In the upper-arm cuff of a prosthetic arm, the 1.4 mm operating cord ends on this piece, which an M3 x 25 screw draws up the arm to set the cord's length. Measured from the elbow axis, it slides in a 7.6 mm square channel from 53 to 77 mm, then runs inside a coil spring of 10.6 mm bore up to a washer whose face is at 135 mm; the screw's head bears on the far side of that washer, at 136.5 mm. The cord must be tied in front of the channel at the middle setting, follow 12 mm in and 6 mm out, and may pull with 275 N; 40 are needed a year.

The piece must slide without turning while the screw turns, so it is a 7 mm square bar with 0.3 mm of play on each side. Its diagonal of 9.9 mm passes the spring's 10.6 mm bore.

Its length is 78 mm. From a nose at 45 mm it ends at 123 mm, which leaves the 12 mm of draw before it meets the washer. A 25 mm deep hole takes the screw, with a heat-set M3 insert at its mouth, since a thread in plastic would wear.

The cord loops round a 4.4 mm post in a 2.4 mm slot across the nose. With the cord on it the post measures 4.4 + 2 × 1.4 = 7.2 mm, so the loop follows into the channel. Both ends of the post are held: 275 N / (2 × 15.2 mm²) = 9 MPa in shear.

It is PETG, printed solid and lying down, so the pull runs along the layers.

CAD program (FreeCAD, mm):

```python
"""Tensioner pin. Square, so that the screw draws it without turning it. The main cord is looped round the post in its nose, and the loop passes the channel.
x runs up the arm from the nose, which lies 45 from the elbow axis at the middle setting."""

import FreeCAD as App
import Part
from FreeCAD import Vector

GAP = 0.4  # added to the screw's diameter for its hole
MAIN_CORD_D = 1.4
CHANNEL_D = 2.4
CUFF_TO = 143
TENSIONER_W = 7
TENSIONER_TIP = 45
TENSIONER_EYE = 4
TENSIONER_POST_D = 4.4
TENSIONER_STROKE = 12
TENSIONER_SCREW_D = 3
TENSIONER_SCREW_L = 25
TENSIONER_WASHER = (3.2, 15, 1.5)
CAP_L = 6.5
TENSIONER_HEAD = CUFF_TO - CAP_L
TENSIONER_SEAT = TENSIONER_HEAD - TENSIONER_WASHER[2]
TENSIONER_L = TENSIONER_SEAT - TENSIONER_STROKE - TENSIONER_TIP
TENSIONER_INSERT_D, TENSIONER_INSERT_L = 4, 6

pin = Part.makeBox(TENSIONER_L, TENSIONER_W, TENSIONER_W, Vector(0, -TENSIONER_W / 2, -TENSIONER_W / 2))
nose = [e for e in pin.Edges if e.CenterOfMass.x < 0.01 and abs(e.CenterOfMass.z) > TENSIONER_W / 2 - 0.01]
pin = pin.makeChamfer(2, nose)
tail = [e for e in pin.Edges if e.CenterOfMass.x > TENSIONER_L - 0.01]
pin = pin.makeChamfer(0.5, tail)

eye = Vector(TENSIONER_EYE, CHANNEL_D / 2, 0)
channel = Part.makeCylinder(TENSIONER_W / 2 + MAIN_CORD_D, CHANNEL_D, eye, Vector(0, -1, 0))
post = Part.makeCylinder(TENSIONER_POST_D / 2, CHANNEL_D, eye, Vector(0, -1, 0))
pin = pin.cut(channel).fuse(post).removeSplitter()

end = Vector(TENSIONER_L, 0, 0)
screw_hole = Part.makeCylinder((TENSIONER_SCREW_D + GAP) / 2, TENSIONER_SCREW_L, end, Vector(-1, 0, 0))
insert_hole = Part.makeCylinder(TENSIONER_INSERT_D / 2, TENSIONER_INSERT_L + 1, end, Vector(-1, 0, 0))
pin = pin.cut(screw_hole).cut(insert_hole).removeSplitter()

result = pin
Part.show(result)
```
